This hinged lid, 3,000,000 a year, shuts the six cells of a biopsy cassette's tray. From the middle of the tray's front edge, at rim height (y rearward, z up), the tray measures 28.5 x 40.1 mm; its 12.55 x 7.7 cells are centred at x ±6.725, y 17.85, 26.45, 35.05; bosses cut their corners, Ø2.5 at x 0, y 13.55, 22.15, 30.75, and Ø2.3 with Ø1.2 holes at x ±12.9, y 22.15, 30.75; a box fills x ±3.5 behind y 35.3; R1 sockets at x ±12.6, y 9.9, z -1.25 lie in a 26 mm bay from y 7.35 to 13.1; a catch bar has its outer face at y 39.95 and lower edge at z -2.2, over a 5.4 mm window; ears start at x ±10.55. It must release at 5 to 15 N, and pass 65 °C solvents and wax but no 0.4 mm fragment.

Keeping fragments in takes two barriers. The 1.1 mm plate lies on the dividers, and rims 0.8 mm deep follow the cell walls and bosses at 0.15 mm. Six panels, thinned to 0.8 mm, carry 0.26 mm square holes that widen downward to free the mould's pins; 2 mm bars between the panels feed them.

Acetal suits the solvents and the snaps, and injection moulding forms the holes in the same shot.

R0.9 bumps on 1 mm posts spring into the sockets and turn there with 0.1 mm of play. The nose is rounded to R2.35 about their axis, so it clears the bay's front by 0.2 mm.

The latch is a finger 0.55 mm thick with a 0.5 mm hook. Bent alone over its 2.17 mm it would strain nearly 9%, so lifting the 17.6 mm wide tab has to bow the plate and tilt the hook out. R0.4 fillets ease its root. In plan the tab lies between the ears, and it stands 3.5 mm past the rear wall for a thumb to lift. The hook needs one side slide in the mould.

The part in CadQuery (millimetres):

```python
"""Lid. z = 0 is the underside of the plate."""

import cadquery as cq
import math

WIDTH, LENGTH, HEIGHT = 28.5, 40.1, 6
WALL, CORNER_R = 1.25, 0.8
DRAFT = 1
SHUT_OFF_DRAFT = 3
PLAY = 0.2  # between base and lid, each moulded within 0.1
INNER_W = WIDTH - 2 * WALL
DIVIDER, CELL_PITCH, FIRST_DIVIDER_Y = 0.9, 8.6, 13.55
DIVIDER_YS = [FIRST_DIVIDER_Y + i * CELL_PITCH for i in range(3)]
CELL_YS = [y + CELL_PITCH / 2 for y in DIVIDER_YS]
CELL_W, CELL_L = (INNER_W - DIVIDER) / 2, CELL_PITCH - DIVIDER
CELL_R = 0.4
CELL_X, INNER_REAR = (DIVIDER + CELL_W) / 2, CELL_YS[-1] + CELL_L / 2
BOSS_D, SIDE_BOSS_D, SIDE_BOSS_X, BOSS_HOLE_D = 2.5, 2.3, 12.9, 1.2
CENTRE_BOSSES = [(0, y) for y in DIVIDER_YS]
SIDE_BOSSES = [(side * SIDE_BOSS_X, y) for y in DIVIDER_YS[1:] for side in (-1, 1)]
HOLE = 0.26
LID_HOLE_DRAFT = 3
HOLE_PITCH = 0.72
MESH_T = 0.8
PIVOT_Y, PIVOT_DROP = 9.9, 1.25
SOCKET_R, SOCKET_X = 1, 12.6
BUMP_R = SOCKET_R - PLAY / 2
POST_T, POST_R, POST_HEEL, POST_ROOT_R = 1, 1.2, 1.8, 0.3
BOX_W = 7
BOX_FRONT = 35.3
RECESS = 0.15
BAR_H = 2.2
BAR_Y = LENGTH - RECESS
LID_T, SHOULDER_Y = 1.1, 13.1
NOSE_W = INNER_W - 2 * PLAY  # 0.4 narrower than the bay, to swing clear of the drafted walls
NOSE_R, NOSE_EDGE_R, NOSE_LIP = PIVOT_DROP + LID_T, 0.3, 0.3
TAB_W, TAB_L, TAB_R = 17.6, 3.5, 3.2
REAR_BEVEL = 0.6  # rides over the ears when the lid swings about the bar
PANEL_W, PANEL_L, PANEL_X, PANEL_DRAFT = 11.3, 6.6, 6.65, 5
LID_COLUMNS, FIRST_COLUMN_X = 15, 1.45
LID_ROWS = {15: [(1, 1)] + 6 * [(0, 0)] + [(1, 1), (2, 2)],
            23.65: [(2, 2)] + 6 * [(0, 0)] + [(1, 1)],
            32.3: [(2, 2), (1, 1), (0, 0)] + 5 * [(5, 0)]}
RIM_GAP, RIM_T, RIM_H, RIM_DRAFT = 0.15, 0.55, 0.8, 7
GUIDE_T, GUIDE_H, GUIDE_END_X = 1, 1.5, 11
PEG_D, PEG_H, PEG_R = BOSS_HOLE_D - 2 * PLAY, 0.7, 0.25
FINGER_W, FINGER_L = 4.8, 3.2
FINGER_T, FINGER_R = 0.55, 0.4
FINGER_GAP, HOOK_OVERLAP, HOOK_LAND = 1.2, 0.5, 0.2
HOOK_PRELOAD = 0.03  # the hook's back presses up on the bar and draws the plate onto the dividers
HOOK_BACK, HOOK_LEAD = 10, 20  # degrees from level and from upright
FINGER_Y, HOOK_Y = BAR_Y + FINGER_GAP, BAR_Y - HOOK_OVERLAP


def slope(angle):
    return math.tan(math.radians(angle))


def downward(outlines, depth, angle=DRAFT):
    """Each outline, drawn down from z = 0 with draft; a negative angle widens it downward."""
    prisms = []
    for outline in outlines:
        lower = outline.offset2D(-depth * slope(angle))[0].translate(cq.Vector(0, 0, -depth))
        prisms.append(cq.Solid.makeLoft([outline, lower], True))
    return cq.Workplane(obj=cq.Compound.makeCompound(prisms))


def both_sides(points):
    return [(side * x, y) for x, y in points for side in (-1, 1)]


def band(width, front, rear):
    """A rectangle on the centre line, from y = front to y = rear."""
    return cq.Workplane("XY", origin=(0, (front + rear) / 2, 0)).rect(width, rear - front)


def cell_outlines(inset=0):
    """The six cells, round the bosses and the latch box, drawn in from their walls by inset."""
    box_front = BOX_FRONT - inset
    cells = (
        cq.Sketch()
        .push(both_sides((CELL_X, y) for y in CELL_YS))
        .rect(CELL_W - 2 * inset, CELL_L - 2 * inset)
        .push(CENTRE_BOSSES)
        .circle(BOSS_D / 2 + inset, mode="s")
        .push(SIDE_BOSSES)
        .circle(SIDE_BOSS_D / 2 + inset, mode="s")
        .push([(0, (box_front + LENGTH) / 2)])
        .rect(BOX_W + 2 * inset, LENGTH - box_front, mode="s")
        .reset()
        .vertices()
        .fillet(CELL_R)
        .reset()
    )
    return [face.outerWire() for face in cells.faces().vals()]


def lid_holes():
    return both_sides((FIRST_COLUMN_X + i * HOLE_PITCH, y + j * HOLE_PITCH)
                      for y, rows in LID_ROWS.items() for j, (inner, outer) in enumerate(rows)
                      for i in range(inner, LID_COLUMNS - outer))


# Plate and tab
lid = (
    cq.Workplane("XY")
    .moveTo(-WIDTH / 2, SHOULDER_Y)
    .lineTo(WIDTH / 2, SHOULDER_Y)
    .lineTo(WIDTH / 2, LENGTH - CORNER_R)
    .tangentArcPoint((-CORNER_R, CORNER_R))
    .lineTo(TAB_W / 2, LENGTH)
    .lineTo(TAB_W / 2, LENGTH + TAB_L - TAB_R)
    .tangentArcPoint((-TAB_R, TAB_R))
    .lineTo(TAB_R - TAB_W / 2, LENGTH + TAB_L)
    .tangentArcPoint((-TAB_R, -TAB_R))
    .lineTo(-TAB_W / 2, LENGTH)
    .lineTo(CORNER_R - WIDTH / 2, LENGTH)
    .tangentArcPoint((-CORNER_R, -CORNER_R))
    .close()
    .extrude(LID_T, taper=DRAFT)
)
bevel = (
    cq.Workplane("YZ", origin=(TAB_W / 2, 0, 0))
    .polyline([(LENGTH - REAR_BEVEL, 0), (LENGTH, 0), (LENGTH, REAR_BEVEL)])
    .close()
    .extrude((WIDTH - TAB_W) / 2)
)
lid = lid.cut(bevel).cut(bevel.mirror("YZ"))

# Two posts under a nose that is rounded about the hinge axis; its lip is low, so that it bows as the bumps snap in
posts = (
    cq.Workplane("YZ", origin=(-WIDTH / 2, PIVOT_Y, -PIVOT_DROP))
    .moveTo(-POST_R, 0)
    .threePointArc((0, -POST_R), (POST_R, 0))
    .lineTo(POST_HEEL, PIVOT_DROP)
    .lineTo(-POST_R - PLAY, PIVOT_DROP)
    .close()
    .extrude(WIDTH)
)
gap_h, gap_x = PIVOT_DROP + NOSE_R, NOSE_W / 2 - POST_T
gap_top_x = gap_x - gap_h * slope(DRAFT)
between_posts = (
    cq.Workplane("XZ")
    .polyline([(-gap_x, -gap_h), (gap_x, -gap_h), (gap_top_x, 0), (-gap_top_x, 0)])
    .close()
    .extrude(-LENGTH)
    .edges("|Y and >Z")
    .fillet(POST_ROOT_R)
)
lip_y = PIVOT_Y - math.sqrt(NOSE_R ** 2 - (PIVOT_DROP - NOSE_LIP) ** 2)
nose = (
    cq.Workplane("YZ", origin=(-WIDTH / 2, 0, 0))
    .moveTo(lip_y, -NOSE_LIP)
    .lineTo(PIVOT_Y - POST_R, -NOSE_LIP)
    .lineTo(PIVOT_Y - POST_R + NOSE_LIP, 0)
    .lineTo(FIRST_DIVIDER_Y, 0)
    .lineTo(FIRST_DIVIDER_Y, LID_T)
    .lineTo(PIVOT_Y, LID_T)
    .tangentArcPoint((lip_y, -NOSE_LIP), relative=False)
    .close()
    .extrude(WIDTH)
)
flank_x = NOSE_W / 2 - HEIGHT * slope(DRAFT)
flanks = (
    cq.Workplane("XZ", origin=(0, 0, -PIVOT_DROP))
    .polyline([(-flank_x, -HEIGHT), (flank_x, -HEIGHT), (NOSE_W / 2, 0),
               (flank_x, HEIGHT), (-flank_x, HEIGHT), (-NOSE_W / 2, 0)])
    .close()
    .extrude(-LENGTH)
)
nose = posts.cut(between_posts).union(nose).intersect(flanks).edges("|Y and >Z").fillet(NOSE_EDGE_R)
bump = (
    cq.Workplane("XY", origin=(-SOCKET_X, PIVOT_Y, -PIVOT_DROP))
    .sphere(BUMP_R)
    .cut(cq.Workplane("XY").box(NOSE_W - POST_T, 2 * LENGTH, 2 * HEIGHT))
)
lid = lid.union(nose).union(bump).union(bump.mirror("YZ"))

# Rims that enter the cells, and rise to guide walls along the rear wall and round the latch box
guides = (
    band(2 * GUIDE_END_X, INNER_REAR - RIM_GAP - GUIDE_T, LENGTH)
    .extrude(-HEIGHT, taper=RIM_DRAFT)
    .union(band(BOX_W + 2 * (RIM_GAP + GUIDE_T), BOX_FRONT - RIM_GAP - GUIDE_T, LENGTH)
           .extrude(-HEIGHT, taper=RIM_DRAFT))
)
hollow = (
    downward(cell_outlines(RIM_GAP + RIM_T), GUIDE_H, -DRAFT)
    .union(band(WIDTH, 0, LENGTH).extrude(-GUIDE_H).translate((0, 0, -RIM_H)))
    .cut(guides)
)
rim_outlines = [outline.offset2D(-RIM_GAP)[0] for outline in cell_outlines()]
lid = lid.union(downward(rim_outlines, GUIDE_H, RIM_DRAFT).cut(hollow))

# Pegs that enter the side bosses
pegs = (
    cq.Workplane("XY")
    .pushPoints(SIDE_BOSSES)
    .circle(PEG_D / 2)
    .extrude(-PEG_H, taper=DRAFT)
    .faces("<Z")
    .edges()
    .fillet(PEG_R)
)
lid = lid.union(pegs)

# Latch finger: the hook has a lead-in, and a back that lets go only when the plate is bowed by lifting the tab
back_z, heel_y = HOOK_PRELOAD - BAR_H, FINGER_Y + FINGER_T
tip_z = back_z - HOOK_OVERLAP * slope(HOOK_BACK)
lead_y = HOOK_Y + (FINGER_L + tip_z - HOOK_LAND) * slope(HOOK_LEAD)
finger = (
    cq.Workplane("YZ", origin=(-FINGER_W, 0, 0))
    .polyline([(BAR_Y, 0), (FINGER_Y, 0), (FINGER_Y, back_z), (BAR_Y, back_z), (HOOK_Y, tip_z),
               (HOOK_Y, tip_z - HOOK_LAND), (lead_y, -FINGER_L), (heel_y, -FINGER_L), (heel_y, 0),
               (BAR_Y + TAB_L, 0), (BAR_Y + TAB_L, LID_T / 2), (BAR_Y, LID_T / 2)])
    .close()
    .extrude(2 * FINGER_W)
    .edges("|X")
    .filter(lambda e: FINGER_Y - PLAY < e.Center().y < heel_y + PLAY)
    .fillet(FINGER_R)
)
finger_low_x = FINGER_W / 2 - HEIGHT * slope(SHUT_OFF_DRAFT)
finger_high_x = FINGER_W / 2 + HEIGHT * slope(SHUT_OFF_DRAFT)
finger_sides = (
    cq.Workplane("XZ")
    .polyline([(-finger_low_x, -HEIGHT), (finger_low_x, -HEIGHT), (finger_high_x, HEIGHT), (-finger_high_x, HEIGHT)])
    .close()
    .extrude(-2 * LENGTH)
)
lid = lid.union(finger.intersect(finger_sides))

# Sunk panels and their mesh
panels = (
    cq.Workplane("XY", origin=(0, 0, LID_T))
    .pushPoints(both_sides((PANEL_X, y) for y in CELL_YS))
    .rect(PANEL_W, PANEL_L)
    .extrude(MESH_T - LID_T, taper=PANEL_DRAFT)
)
hole_w = HOLE + 2 * (MESH_T + PLAY) * slope(LID_HOLE_DRAFT)
hole = (
    cq.Workplane("XY", origin=(0, 0, -PLAY))
    .rect(hole_w, hole_w)
    .extrude(MESH_T + PLAY, taper=LID_HOLE_DRAFT)
    .val()
)
mesh = cq.Workplane("XY").pushPoints(lid_holes()).eachpoint(lambda loc: hole.moved(loc))
lid = lid.cut(panels).cut(mesh)

result = lid
```
